Where an operator feeds edge tape into a machine head by hand, an upright post guides it sideways. It stands on a steel rail 20 mm wide, its axis 12 mm from the rail's outer edge, and is held by an M6 × 70 screw from above into a thread that needs 9 mm of engagement. Tape up to 45 mm high passes it, its lower edge 0 to 6 mm above the rail. A hand may pull the tape against it with 50 N. The post must not stand out past the rail, and must not mark the tape. Make 60 a year.

The screw sets the height: 70 − 9 = 61 mm, which is also 10 mm above the highest tape edge. Round bar suits a guide that tape slides past, so the post is turned from 6061 and left smooth. Bare aluminium rubs off grey on light tape, so the post is clear anodised after turning. The layer is hard and does not rub off, and at about 0.01 mm it changes no fit. The load does not call for steel.

The rail's inner edge sets the diameter, as it is only 8 mm from the axis: a post 19 mm across would stand 1.5 mm past it. At 15 mm the post stays 0.5 mm inside on that side and 4.5 mm inside the outer edge, and the bore lets it shift only 0.3 mm on its screw. At 15 mm its foot is still wide enough to stand on one screw: 50 N at 51 mm makes 2.6 N m, and the face stays closed from about 1.1 kN of clamping, which an M6 gives easily. The bore is 6.6 mm, right through.

The ends have 0.6 mm chamfers, so no sharp edge meets the tape or the hand there. Between them the post is plain and round. A flat on its side, even 0.5 mm deep, would end in sharp steps within the tape's height, which can mark the tape, and would do nothing for the guiding.

The part in FreeCAD (millimetres):

```python
"""Infeed post, clear anodised after turning."""

import FreeCAD as App
import Part
from FreeCAD import Vector

CLEARANCE = {2: 2.4, 3: 3.4, 4: 4.5, 5: 5.5, 6: 6.6, 8: 9, 12: 13}
RAIL_STEP = (-45, 49)
INFEED_POST_TOP = 110
INFEED_POST_D = 15  # the rail's inner edge is 8 from the axis


def tube(bore, outside, z0, z1, edge=0.3):
    """The half section of a chamfered ring."""
    x0, x1 = bore / 2, outside / 2
    corners = [
        (x0, z0 + edge),
        (x0, z1 - edge),
        (x0 + edge, z1),
        (x1 - edge, z1),
        (x1, z1 - edge),
        (x1, z0 + edge),
        (x1 - edge, z0),
        (x0 + edge, z0),
    ]
    points = [Vector(x, 0, z) for x, z in corners]
    return Part.Face(Part.makePolygon(points + points[:1]))


section = tube(CLEARANCE[6], INFEED_POST_D, 0, INFEED_POST_TOP - RAIL_STEP[1], 0.6)
post = section.revolve(Vector(0, 0, 0), Vector(0, 0, 1), 360)

result = post
Part.show(result)
```
